- Extends one arm of a high-vacuum cross from its central body to a port flange.
- Datum: the body's rim, a plain round end 254 mm outside and 248 mm bore, which this part butts against.
- At the other end a flange socket of 253.2 ±0.05 mm, 5 mm deep, has its shoulder 106 mm from the datum. On one arm the flange also surrounds the next 8 mm of the part with a 255.5 mm bore.
- The flange must sit within 0.2 mm of centre.
- Atmosphere outside, vacuum inside; up to 6.6 kN along the axis; baked at 150 °C.
- The joint at the datum is sealed from the vacuum side. It must trap no gas and must let helium reach it from outside. It also needs four short places on the outside to hold it during assembly.
- Stock tube varies by ±0.4 mm on diameter.
- Quantity: 160 a year.

Stock 304L tube, 254 x 3 mm, matches the body's rim inside and out, so sawing and facing give nearly the whole part. At 6.6 kN the thinnest section carries about 3 MPa.

The raw outside can't centre the flange, since it varies by 0.8 mm overall. I cut the outer end to a 253 mm spigot, held to ±0.05 mm. Even the smallest tube, 253.6 mm, cleans up if it lies within 0.25 mm of the cutting axis. Play in the socket is then 0.1 to 0.3 mm, or 0.15 mm off centre at most. The spigot is 5.5 mm long, 0.5 mm more than the socket, so the tube's end reaches the shoulder first.

At the datum end the weld is made from inside. A 0.5 mm edge break round the outside leaves the seam open to the helium probe. It stops at four lands of 9 degrees, each about 20 mm long, where the tacks go.

The model, in FreeCAD:

```python
"""Stub. Lengthens a collar of the cross's body; its edge break marks the ring seam between the tacks, and its spigot carries the flange."""

import FreeCAD as App
import Part
from FreeCAD import Vector

EDGE_BREAK = 0.5
TUBE_D = 254
WALL = 3
BORE_D = TUBE_D - 2 * WALL
PORT_LENGTH = 250  # from the centre of the cross to the face of an ISO-K flange
COLLAR_LENGTH = 137  # from the centre of the cross to the ring seam at the body's rim
TACKS, TACK_ANGLE = 4, 9  # they bridge each ring seam on the diagonals
SEAM_ANGLE = 360 / TACKS - TACK_ANGLE
SPIGOT_D = TUBE_D - 1  # the outer end is cut round to this
SOCKET_DEPTH = 5
SPIGOT_LENGTH = SOCKET_DEPTH + 0.5  # so that the tube seats on its end
ISO_T = 12
ISO_SHOULDER = ISO_T - SOCKET_DEPTH  # flange face to tube end
TUBE_END = PORT_LENGTH - ISO_SHOULDER
STUB_LENGTH = TUBE_END - COLLAR_LENGTH

tube = Part.makeCylinder(TUBE_D / 2, STUB_LENGTH - SPIGOT_LENGTH)
spigot = Part.makeCylinder(SPIGOT_D / 2, STUB_LENGTH)
bore = Part.makeCylinder(BORE_D / 2, STUB_LENGTH)
stub = tube.fuse(spigot).cut(bore).removeSplitter()

r = TUBE_D / 2 + EDGE_BREAK
d = 2 * EDGE_BREAK
profile = Part.Face(Part.makePolygon([
    Vector(r - d, 0, 0),
    Vector(r, 0, d),
    Vector(r + d, 0, 0),
    Vector(r, 0, -d),
    Vector(r - d, 0, 0),
]))
groove = profile.revolve(Vector(0, 0, 0), Vector(0, 0, 1), SEAM_ANGLE)
for k in range(TACKS):
    angle = 360 * k / TACKS - SEAM_ANGLE / 2
    stub = stub.cut(groove.rotated(Vector(0, 0, 0), Vector(0, 0, 1), angle))

result = stub
Part.show(result)
```
